Two small lights at the foot of a transmitter show charging and low battery. Each needs a lens that brings the light from the circuit board to the outside: 100,000 a year. The datum is the centre of its pocket, at the pocket's rear.

- Pocket in the plastic cover: 2 mm wide, 1.9 mm high, 0.55 mm corner radii, open to the front. The cover's outer surface is 1.9 mm in front and leans 14 degrees, further out at the top; it also curves back slightly toward the unit's side.
- Behind the pocket, the cover's floor lies 0.35 mm below the centre; the space above it is free up to 1.85 mm.
- The LED sits on a board whose face is 5.6 mm behind the datum.
- The lens goes in from the front and must stop at the right depth by itself.
- It should look dark when unlit and must not stand proud.

The LED is well behind the surface, so a plain pane would show only a dim spot. I make a light pipe: a head that fills the pocket and a stem that reaches 4 mm back toward the board.

The head is 1.9 x 1.8 mm, 0.05 mm clear on each side for a trace of glue. It is 1.7 mm long at the centre, and its face leans with the cover. The face is flat and doesn't follow the cover's sideways curve, so with a head of the pocket's full 1.9 mm its outer edge would stand up to 0.15 mm proud, which the brief forbids. At 1.7 mm its outer edge lies about 0.05 mm below the cover's surface, and its inner edge about 0.23 mm.

The stem is 1.7 x 1.1 mm and sits 0.25 mm above centre, which just clears the cover's floor. The head's lower part then overlaps the floor's edge and stops there, so the depth needs no fixture.

Smoked polycarbonate hides the LED when it is off. The piece is injection moulded, with the head in one half and the stem, drafted 0.8 degrees, in the other.

CAD program (CadQuery, mm):

```python
"""Status window. A light pipe; its head seats on the edge of the cover's floor.

The origin is the brief's datum; z points out to the front and y points up.
"""

from math import radians, tan
import cadquery as cq

BAND_Z = 21.3
BODY_Z = 24.7
SEAM_Z = 78.5
HALF_D, DEPTH_DRAFT = 14, 1
GAP = 0.1
DRAFT = 0.8
BAND_HALF_D = 12.2
STATUS = (2, 1.9, 0.55)


def slope(degrees):
    return tan(radians(degrees))


def half_depth(z):
    return HALF_D - slope(DEPTH_DRAFT) * (SEAM_Z - z)


width, height, radius = STATUS
lean = (half_depth(BODY_Z) - BAND_HALF_D) / (BODY_Z - BAND_Z)
head_w, half_h = width - GAP, (height - GAP) / 2
head_l = 1.7  # at the centre; keeps the flat face's outer edge below the cover's curve

# head, with its front face leaning like the cover's wall
head = (
    cq.Workplane("YZ", origin=(-head_w / 2, 0, 0))
    .polyline([
        (-half_h, 0),
        (half_h, 0),
        (half_h, head_l + lean * half_h),
        (-half_h, head_l - lean * half_h),
    ])
    .close()
    .extrude(head_w)
    .edges("|Z")
    .fillet(radius)
)

# drafted light pipe behind the head
pipe = (
    cq.Workplane("XY", origin=(0, 0.25, 0))
    .placeSketch(cq.Sketch().rect(width - 0.3, 1.1).vertices().fillet(0.3))
    .extrude(-4, taper=DRAFT)
)

result = head.union(pipe)
```
